- Hollow motor shaft of a robot's arm joint; turns at up to 3,000 rpm.
- All places are in mm along the axis from the joint's output face.
- Front ball bearing, 15 bore: 12 to 16. It floats.
- Wave generator, 22 bore, pressed on: 21 to 25.5.
- Magnet ring, 17 bore, bonded on: 30 to 37. The stator round it has a bore of 25.5, from 27.5.
- Rear ball bearing, 15 bore: 39.4 to 43.4. It must hold the shaft both ways against 150 N; 1.0 mm is free behind it.
- Brake disc, 14 bore with two flats 13 apart: 45.1 to 47.7; brakes with 0.2 N·m. Its front face is at 44.4, and from there to 45.1 its bore is 15.5.
- Code disc, 14 bore, bonded on: 47.9 to 50.4.
- A cable tube, 9.8 outside, turns slowly inside.
- 600 a year.

Everything sits on one axis and must run true, so the shaft is turned and its seats ground, from 42CrMo4. Steel keeps its grip under the press fits though the walls are thin.

The bore is 11, which leaves 0.6 all round the cable tube. From there the diameters step up to a 24 mm collar in the middle. The wave generator is pressed against one side of it, on 22.03, and the magnet ring is bonded against the other, on 16.95 to leave a glue line.

The bearing seats are 15.01. A shoulder holds the rear bearing in front, and behind it a 0.5 mm spiral ring in a 14.5 groove fits the free millimetre.

The ground seats end at shoulders, at 16, 25.5 and 39.4. In a square corner a grinding wheel leaves a fillet, which can keep the bearings and the wave generator off their shoulders. So each of these three corners has an undercut in the seat, 1 mm wide and 0.1 deep.

The tail is 13.95 with flats 12.95 apart. There the wall is thinnest, just under 1 mm, but 0.2 N·m makes only about 1 MPa of shear in it.

The model, in build123d:

```python
"""Rotor shaft 14."""

from types import SimpleNamespace as Sizes
from build123d import *

PRESS = 0.03
SNUG = 0.01
BOND = 0.05
OUT_T = 10
ROTOR_BEARING = (15, 21, 4)
BEARING_Z = OUT_T + 2
SPIRAL_RING = Sizes(groove=14.5, d=16.8, t=0.5, land=0.8)
REAR_WALL = 3.2  # the motor housing's wall round the rear bearing
GENERATOR_BORE = 22
SHAFT_BORE = 11
SHAFT_END = 14
SHAFT_FLATS = 13
SHAFT_SHOULDER = 17
UNDERCUT = (1, 0.1)  # width and depth, in each ground seat at its shoulder: room for the grinding wheel's corner
JOINT_BOARD = Sizes(d=44, hole=8.6, t=1.2, r=17.4, stand=3.6, output_track=7.4, motor_track=10.7)
CODE_DISC = Sizes(d=26, t=1, hub=20, recess=18.4, sink=2.3, l=4.8, gap=2.3)  # the shaft ends gap + sink in front of the joint's circuit board


def joint_sizes(**given):
    """The sizes of a joint's bought parts, and the levels that follow from them."""
    j = Sizes(**given)
    j.seat = j.case_l + j.flange_t
    j.stack_z = (j.case_l + 0.5 + j.winding, j.case_l + 0.5 + j.winding + j.stack)
    j.wall_z = (j.stack_z[1] + j.winding + 0.7, j.stack_z[1] + j.winding + 0.7 + REAR_WALL)
    j.bearing_z = j.wall_z[1] - ROTOR_BEARING[2]
    j.board_z = j.wall_z[1] + j.brake_h + JOINT_BOARD.stand
    j.track_z = j.board_z - CODE_DISC.gap
    j.tail_z = (j.wall_z[1] + SPIRAL_RING.t + SPIRAL_RING.land, j.track_z - CODE_DISC.sink)
    j.head_z = j.collar or j.case_l - j.spline_w
    j.bore = j.flange_d + 1
    return j


JOINT_14 = joint_sizes(size=14, series="cup", ratio=100, rated=7.8, peak=20, speed=180, body_d=45, flange_d=56, flange_t=2.5, pcd=50.5, screw=2.5, screw_l=14, screws=4, start=45, case_l=27, spline_w=6, collar=0, roller=2.5, out_d=39, cup_d=35.5,
                       out_pcd=31.5, out_screws=4, motor_d=40, gap_d=25.5, rotor_bore=17, stack=7, winding=2.5, torque=0.11, housing_d=45, brake_d=41, brake_h=8, brake=0.2, grams=(68, 62, 30, 20, 78))


def block(x, y, z, mode=Mode.ADD):
    with Locations((min(x), min(y), min(z))):
        Box(abs(x[1] - x[0]), abs(y[1] - y[0]), abs(z[1] - z[0]), align=Align.MIN, mode=mode)


def revolved(profile):
    """A round piece from its half section, given as radius and z."""
    with BuildPart() as part:
        with BuildSketch(Plane.XZ):
            Polygon(*profile, align=None)
        revolve(axis=Axis.Z)
    return part.part


def rotor_shaft_profile(j):
    journal, cam, collar, magnets = (ROTOR_BEARING[0] + SNUG) / 2, (GENERATOR_BORE + PRESS) / 2, max(j.rotor_bore + 2, 24) / 2, (j.rotor_bore - BOND) / 2
    front, cam_z, step, end, tail = BEARING_Z + ROTOR_BEARING[2], j.case_l - j.spline_w, min(SHAFT_SHOULDER / 2, magnets), j.tail_z[1], (SHAFT_END - BOND) / 2
    rear = [(magnets, j.stack_z[1]), (step, j.stack_z[1])] if step < magnets else []
    land, (z0, z1) = (ROTOR_BEARING[0] - BOND) / 2, (j.wall_z[1] + way * SPIRAL_RING.t for way in (-1, 1))
    groove = [(journal, z0), (SPIRAL_RING.groove / 2, z0), (SPIRAL_RING.groove / 2, z1), (land, z1)]  # its front half lies under the bearing, as the journal's run-out
    width, depth = UNDERCUT
    return [(SHAFT_BORE / 2, BEARING_Z), (journal - 0.3, BEARING_Z), (journal, BEARING_Z + 0.3), (journal, front - width), (journal - depth, front - width), (journal - depth, front), (SHAFT_SHOULDER / 2, front), (SHAFT_SHOULDER / 2, cam_z), (cam - 0.3, cam_z), (cam, cam_z + 0.3),
            (cam, j.case_l - 1.5 - width), (cam - depth, j.case_l - 1.5 - width), (cam - depth, j.case_l - 1.5), (collar, j.case_l - 1.5), (collar, j.stack_z[0]), (magnets, j.stack_z[0]), *rear, (step, j.bearing_z), (journal - depth, j.bearing_z), (journal - depth, j.bearing_z + width), (journal, j.bearing_z + width), *groove,
            (land, j.tail_z[0]), (tail, j.tail_z[0]), (tail, end - 0.3), (tail - 0.3, end), (SHAFT_BORE / 2, end)]


j = JOINT_14

with BuildPart() as part:
    add(revolved(rotor_shaft_profile(j)))
    for side in (1, -1):
        block((-SHAFT_END, SHAFT_END), (side * (SHAFT_FLATS - BOND) / 2, side * SHAFT_END), j.tail_z, Mode.SUBTRACT)

result = part.part
```
